When a travelling link reaches the end of a crane's beam, a rubber-like buffer on this upright plate stops it. The plate is welded on a base 25 mm thick and 180 mm wide; heights are from the base's top. The buffer has a steel foot 125 mm square, centred 115 mm up, and an M12 stud 12 mm long. The drive can push it with 50 kN. Behind the plate, on its centreline, a rib 13 mm thick is welded on, 95 mm deep at its foot and 165 mm high. A cable gland with an M20 thread, 27 mm across, passes through 30 mm up and 40 mm to one side. The wire of the encoder that measures the link's place ends at the plate's front, 175 mm up and 55 mm to the other side, and must be held there. The stop stands outdoors. Two beams with two ends each make 24 plates a year.

50 kN at 115 mm gives 5.7 kN m at the foot. The plate alone, 19 mm thick, would bend at over 700 MPa, so it has to work with the rib. Together they form a T whose highest stress, at the rib's edge, is about 135 MPa.

The buffer's foot sets the outline. A width of 130 mm and a height of 180 mm back it fully, with 2.5 mm to spare at each side and nearly 3 mm at the top.

Three holes are drawn, each threaded so that nothing needs a nut beside the rib. The 12 mm one takes the buffer's stud. The 20 mm one holds the gland, low and to one side, where it clears both the buffer's foot and the rib. The third is for the encoder's wire, which arrives in front of the foot's corner, only 2.5 mm below the foot's top edge, where no hole in the plate's face fits. So an M5 hole, threaded 12 mm deep, goes down into the middle of the plate's top edge, 55 mm from the centreline on the side away from the gland. It takes a small steel angle that reaches over the foot and holds the wire in front of it. The angle may stand out 30 mm from the plate's front, as the buffer, fully squeezed, still keeps the link 45 mm off. The plate is cut from S355, welded to base and rib, and painted.

The part in build123d (millimetres):

```python
"""Beam stop plate."""

from build123d import *

T19 = 19.05
T25 = 25.4
BEAM_STOP = (130, 180)
LINK_BUFFER_Z = 140
GLAND = 20
FAIRLEAD_AT = (55, -40)
WIRE_X = 55  # the encoder's wire, on the side away from the gland
WIRE_HOLE = [(5, 12), (4.2, 15)]  # diameter and depth of the M5 thread and of its core
Y, Z = Vector(0, 1, 0), Vector(0, 0, 1)


def both(points):
    """A symmetric outline from its right half."""
    return [*points, *[(-x, y) for x, y in reversed(points)]]


def outline(points):
    with BuildSketch() as s:
        with BuildLine():
            Polyline(*points, close=True)
        make_face()
    return s.sketch


def plate(points, t, *holes):
    """A cut plate on z = 0; each group of holes is (diameter, places)."""
    with BuildPart() as p:
        extrude(outline(points), amount=t, dir=Z)
        for d, places in holes:
            with Locations(*places):
                Hole(d / 2, t)
    return p.part


def oblong(w, y0, y1):
    return both([(w / 2, y0), (w / 2, y1)])


with BuildPart() as stop:
    add(plate(oblong(BEAM_STOP[0], 0, BEAM_STOP[1]), T19, (12, [(0, LINK_BUFFER_Z - T25)]), (GLAND, [(-FAIRLEAD_AT[1], FAIRLEAD_AT[0] - T25)])))
    with Locations(Plane((-WIRE_X, BEAM_STOP[1], T19 / 2), z_dir=Y)):  # down into the top edge, for the angle that holds the wire
        for d, depth in WIRE_HOLE:
            Hole(d / 2, depth)

result = stop.part
```
